We need the middle layer of a glove's fingertip panel: it brings air at 1 bar to 11 separately controlled touch points, at least 0.5 N each.

Datum: the finger's end joint; x toward the knuckle, z toward the nail. The panel lies in a hard trough, x = -22 to -7, with its floor at z = -10.3 and 45° slopes, 4.5 mm wide and high, that end at y = ±11. Above them the sides are largely open. Studs of 1.8 mm at x = -14.5, z = 7 stand outward from faces at y = ±9.5 and hold the panel's sides.

The laminate may be 1.5 mm thick: a 0.2 mm film closes the outer face, and a 0.3 mm stretch membrane is bonded inside.

Air arrives over the nail through 11 holes in the film, 0.9 mm apart across the finger, in two rows at x = -24.8 and -23.4, z about 15. The way there is a window 11.4 mm wide round the tip, where the panel may reach x = -32. Make 600 a year.

The films leave 1.0 mm for this layer. Silicone bends round the tip, bonds to silicone films and takes fine detail from a pressed mould, so cells and channels come in one shot.

Seven round cells, 3.4 mm across, sit at 4.4 mm pitch on the floor, which leaves 1 mm of land to bond the membrane. At 1 bar each gives 0.9 N. Two ovals on each slope, 5.8 by 3.4 mm, reach the sides of the fingertip.

The cells are only 0.2 mm deep, as the membrane does the moving. The channels run on the other face, 0.3 mm wide and deep, so 0.5 mm of silicone parts them from the cells; 0.6 mm holes join the two. At 0.9 mm pitch, eleven channels fit side by side in a 10.8 mm neck.

The sides narrow to wings, 4.4 mm wide at the top, with a hole for each stud.

The model, in build123d:

```python
"""Tip panel."""

import math
from itertools import pairwise
from build123d import *

THIMBLE_L = 37
WIDER = {"finger": 0, "thumb": 1.5}  # a side: inside its sleeve a fingertip has 18 mm across, the thumb 21, and both can swell into the open sides
BLOCK_HALF = 11
NAIL_SLOPE = 13
NAIL = Pos(-26, 0, 13) * Rot(0, -NAIL_SLOPE, 0)  # the seat over the nail, on which the neck ends
LAYERS = {"backing": (0, 0.2), "channels": (0.2, 1.2), "membrane": (1.2, 1.5)}
PANEL_T, PANEL_X, PANEL_L, PANEL_FLOOR, NECK_W, FOLD_R, NECK_R = 1.5, -14.5, 15, -10.3, 10.8, 2.5, 4
WING_ROOT, WING_TOP, WING_TIP, STUD_Z, STUD_D, SLOPE = -4, 9.3, 4.4, 7, 1.8, 4.5
NECK_END = 4.2
NECK_PORTS = (1.6, 3)  # along that seat: the channels end in two staggered rows, under the film's holes
NECK = ((PANEL_X, PANEL_FLOOR), (-25, PANEL_FLOOR), (-32, -2.5), (-32, 6),
        *(((NAIL * Pos(x, 0, PANEL_T)).position.X, (NAIL * Pos(x, 0, PANEL_T)).position.Z) for x in (-1.5, NECK_END)))
TIP_CELL_D, TIP_PITCH, TIP_CELL_DEEP, OVAL, OVAL_X = 3.4, 4.4, 0.2, (5.8, 3.4), 3.4
TIP_CELLS = ((0, 0), *((TIP_PITCH * math.cos(k * math.pi / 3), TIP_PITCH * math.sin(k * math.pi / 3)) for k in range(6)))
CHANNEL_W = 0.3
CHANNEL_DEEP = 0.3
VIA_D = 0.6
LINE_PITCH = 0.9
LINE_BORE = 0.5
TIP_SIDE_CHANNELS = (((-5.5, 2.1), (-3.6, 2.1), (-2.2, 2.8)), ((-3.5, 3.9), (2.2, 3.9)))
TIP_MIDDLE_CHANNELS = (((-5.5, -1.1), (2.9, -1.1), (TIP_PITCH, 0)), ((-TIP_PITCH, 0),), ((-5.5, 1.1), (-1.5, 1.1), (0, 0)))
TIP_LINES = len(TIP_CELLS) + 4
STAGGER = 0.7
ADD, CUT, KEEP = Mode.ADD, Mode.SUBTRACT, Mode.INTERSECT


def spot(frame, *xyz):
    return (frame * Pos(*xyz)).position


def posts(places, d, z0, z1, mode=ADD, at=Pos()):
    """Round posts, or holes, along z."""
    with Locations(*[at * Pos(x, y, (z0 + z1) / 2) for x, y in places]):
        Cylinder(d / 2, abs(z1 - z0), mode=mode)


def line_places(count=TIP_LINES, pitch=LINE_PITCH, x=0, y=0):
    """The channels' lanes, side by side across the neck; only the first number of each pair is used here."""
    return [(x + (k - (count - 1) / 2) * pitch, y + STAGGER * (-1) ** k) for k in range(count)]


def rounded(points, radius, less=0):
    """A polygon with rounded corners, or the outline so far inside it."""
    if sum(a[0] * b[1] - a[1] * b[0] for a, b in pairwise((*points, points[0]))) < 0:
        points = points[::-1]
    if not radius:
        return Face(Wire.make_polygon(points))
    arcs = [corner_arc(*corner, radius, less) for corner in corners((points[-1], *points, points[0]), radius)]
    return Face(Wire([edge for arc, after in pairwise((*arcs, arcs[0])) for edge in (arc, Edge.make_line(arc @ 1, after @ 0))]))


def prism(face, plane, start, end, mode=ADD):
    """Extrudes a flat outline, laid on the plane, between two distances from it."""
    return extrude(plane.offset(start) * face, end - start, dir=plane.z_dir, mode=mode)


def corners(path, radius):
    """Each rounded corner of a path: its centre, its heading before it, and its turn (to the left, in radians)."""
    found = []
    for a, b, c in zip(path, path[1:], path[2:]):
        before, after = math.atan2(b[1] - a[1], b[0] - a[0]), math.atan2(c[1] - b[1], c[0] - b[0])
        turn = math.remainder(after - before, math.tau)
        centre = Vector(b) + Vector(-radius * abs(math.tan(turn / 2)), math.copysign(radius, turn)).rotate(Axis.Z, math.degrees(before))
        found.append((centre, before, turn))
    return found


def left(heading):
    return Vector(-math.sin(heading), math.cos(heading))


def corner_arc(centre, heading, turn, radius, depth=0):
    return Edge.make_three_point_arc(*(centre + left(heading + turn * part) * (depth - math.copysign(radius, turn)) for part in (0, 0.5, 1)))


def folded(path, radius, near, far):
    """The section of a sheet that follows a path with rounded corners, between two distances to its left."""
    bends, edges, ends = corners(path, radius), [], []
    for depth in (near, far):
        first = last = Vector(path[0]) + left(bends[0][1]) * depth
        for centre, heading, turn in bends:
            arc = corner_arc(centre, heading, turn, radius, depth)
            edges += [Edge.make_line(last, arc @ 0), arc]
            last = arc @ 1
        ends.append((first, Vector(path[-1]) + left(heading + turn) * depth))
        edges.append(Edge.make_line(last, ends[-1][1]))
    return Face(Wire(edges + [Edge.make_line(a, b) for a, b in zip(*ends)]))


def track(line, width):
    """The outline of a channel along a line of points."""
    points = [Vector(p) for p in line]
    lefts = [Vector(0, 0, 1).cross(b - a).normalized() for a, b in pairwise(points)]
    mitres = [(a + b) * (width / 2 / (1 + a.dot(b))) for a, b in pairwise([lefts[0], *lefts, lefts[-1]])]
    return Face(Wire.make_polygon([p - m for p, m in zip(points, mitres)] + [p + m for p, m in zip(points, mitres)][::-1]))


def trough(size):
    """The outer face of the folded panel, across the finger."""
    half = BLOCK_HALF + WIDER[size]
    side = ((half - SLOPE, PANEL_FLOOR), (half, PANEL_FLOOR + SLOPE), (half, WING_TOP))
    return (*((-y, z) for y, z in side[::-1]), *side)


def wing_outline():
    half = PANEL_L / 2
    return [(PANEL_X + x, z) for x, z in ((-half, -12), (half, -12), (half, WING_ROOT), (WING_TIP / 2, WING_TOP), (-WING_TIP / 2, WING_TOP), (-half, WING_ROOT))]


def tip_channels(size):
    """Seen from the nail, about the middle of the panel, in the order of their lanes."""
    slope_y = BLOCK_HALF + WIDER[size] - SLOPE / 2 - (LAYERS["channels"][0] + CHANNEL_DEEP / 2) / math.sqrt(2)
    side = (*TIP_SIDE_CHANNELS, ((-4, 4.9), (1.5, 4.9), (OVAL_X, 6.5), (OVAL_X, slope_y)), ((-OVAL_X, 6.8), (-OVAL_X, slope_y)))
    lines = (*(tuple((x, -y) for x, y in line) for line in side[::-1]), *TIP_MIDDLE_CHANNELS, *side)
    return [((-PANEL_L / 2, y), (0.5 - PANEL_L / 2, y), *line) for (y, _), line in zip(line_places(), lines)]


def neck_ports():
    return [(NECK_PORTS[k % 2], y) for k, (y, _) in enumerate(line_places())]


def oval_frames(size):
    y, z = ((a + b) / 2 for a, b in zip(*trough(size)[3:5]))
    return [Pos(PANEL_X + x, side * y, z) * Rot(45 * side, 0, 0) for side in (1, -1) for x in (-OVAL_X, OVAL_X)]


def tip_sheet(size, near, far):
    with BuildPart() as sheet:
        prism(folded(trough(size), FOLD_R, near, far), Plane.YZ, -THIMBLE_L, 0)
        prism(rounded(wing_outline(), 0), Plane.XZ, -20, 20, KEEP)
        prism(folded(NECK, NECK_R, -far, -near), Plane.XZ, -NECK_W / 2, NECK_W / 2)
    return sheet.part


def make_tip_layer(size, layer):
    """One layer of the fingertip panel, as it lies folded in its trough and round the tip."""
    near, far = LAYERS[layer]
    floor, channels = Pos(PANEL_X, 0, PANEL_FLOOR), tip_channels(size)
    if layer == "channels":
        with BuildPart() as grooves:
            extrude([Pos(PANEL_X, 0, 0) * track(line, CHANNEL_W) for line in channels], 12, dir=(0, 0, -1))
            prism(folded(trough(size), FOLD_R, near - 0.1, near + CHANNEL_DEEP), Plane.YZ, -THIMBLE_L, 0, KEEP)
            for x, y in neck_ports():
                port = spot(NAIL, x, 0, PANEL_T)
                way_up = ((PANEL_X - PANEL_L / 2, PANEL_FLOOR), *NECK[1:-1], (port.X, port.Z))
                prism(folded(way_up, NECK_R, -near - CHANNEL_DEEP, 0.1 - near), Plane.XZ, -y - CHANNEL_W / 2, -y + CHANNEL_W / 2)
    with BuildPart() as part:
        add(tip_sheet(size, near, far))
        posts([(PANEL_X, STUD_Z)], STUD_D, -20, 20, CUT, Plane.XZ.location)
        if layer == "backing":
            posts(neck_ports(), LINE_BORE, 0, 2 * PANEL_T, CUT, NAIL)
        if layer == "channels":
            add(grooves.part, mode=CUT)
            posts(TIP_CELLS, TIP_CELL_D, far - TIP_CELL_DEEP, PANEL_T, CUT, floor)
            posts([line[-1] for line in channels[2:-2]], VIA_D, 0, PANEL_T, CUT, floor)
            for at in oval_frames(size):
                posts([(0, 0)], VIA_D, 0, PANEL_T, CUT, at)
            with BuildSketch(*[at * Pos(0, 0, far - TIP_CELL_DEEP) for at in oval_frames(size)]):
                SlotOverall(*OVAL)
            extrude(amount=2 * TIP_CELL_DEEP, mode=CUT)
    return part.part


tip_backing, tip_panel, tip_membrane = (make_tip_layer("finger", layer) for layer in LAYERS)

result = tip_panel
```
